A stainless sheet hood over the electrics on a machine's back is open at both ends, and this piece closes one end and holds the hood to the machine; 300 are needed a year. The hood's inside is 338.8 mm high and reaches 115 mm out from the mounting plate, with its two outer corners rounded to 25 mm inside. Fixing points for M5 screws lie in the mounting plate 10 mm beyond the hood's end, 120 mm above and below its middle, and the plate runs on to 24 mm beyond the end. The plate's own M5 screws, with heads 9.5 mm across, stand on the same line 156 mm below and 164 mm above the middle. The complete hood has vents 4 mm wide, weighs about 2.15 kg and hangs in air with some paint mist.

The piece has to fill the hood's section and reach the screws outside it, so one folded sheet does both. I cut it by laser from 1 mm 304, which welds to a stainless hood and can be passivated with it.

The end face is 338.8 mm high, with 25 mm corners that follow the hood's inside, so the weld has no gap to bridge. A foot 22 mm wide and 280 mm long turns outward along the mounting plate, and its ends stay at least 11 mm clear of the heads of the plate's own screws. Beyond the foot the end face stops 2.3 mm off the plate, to keep out of the bend; this leaves two slits 29 mm long, narrower than the hood's vents. It has two 5.5 mm holes, 10 mm from the end face and 240 mm apart, where a driver reaches them with the hood in place.

The load is small: 21 N over the four screws of both ends, about 5 N each. The 1 mm sheet is chosen for welding and handling rather than strength.

The model, in CadQuery:

```python
"""Hood end. Its foot is screwed through the mounting plate to the machine's frame.
x runs outward from the hood's end, y up from its middle, and z out from the mounting plate."""

import cadquery as cq

WIDTH = 720
PROFILE = 40
SPAN_X = WIDTH - 2 * PROFILE
LINER = 0.6
SHEET = 1
PANEL_SCREW = 15
CORNER_GAP = 0.3
HOOD_W, HOOD_H, HOOD_RADIUS, HOOD_Z, HOOD_D = 590, 340, 25, 1378, 115
HOOD_FOOT, HOOD_SCREW = (22, 280), 120
HOOD_SCREWS = [(u * (SPAN_X / 2 - PANEL_SCREW), HOOD_Z + z * HOOD_SCREW) for z in (-1, 1) for u in (-1, 1)]
CLEARANCE = {3: 3.4, 4: 4.5, 5: 5.5, 6: 6.6, 8: 8.5, 12: 13}

heel = 2 * SHEET + CORNER_GAP

plate = (
    cq.Workplane("YZ")
    .center(0, (HOOD_D + heel) / 2)
    .rect(HOOD_H - 2 * LINER, HOOD_D - heel)
    .extrude(-SHEET)
    .edges("|X and >Z")
    .fillet(HOOD_RADIUS)
)

foot = (
    cq.Workplane("XZ")
    .moveTo(-SHEET, heel)
    .lineTo(-SHEET, 2 * SHEET)
    .tangentArcPoint((SHEET, 0), relative=False)
    .lineTo(HOOD_FOOT[0], 0)
    .lineTo(HOOD_FOOT[0], SHEET)
    .lineTo(SHEET, SHEET)
    .tangentArcPoint((0, 2 * SHEET), relative=False)
    .lineTo(0, heel)
    .close()
    .extrude(HOOD_FOOT[1] / 2, both=True)
)

holes = (
    cq.Workplane("XY")
    .pushPoints([(u - HOOD_W / 2, z - HOOD_Z) for u, z in HOOD_SCREWS if u > 0])
    .circle(CLEARANCE[5] / 2)
    .extrude(SHEET)
)

result = plate.union(foot).cut(holes)
```
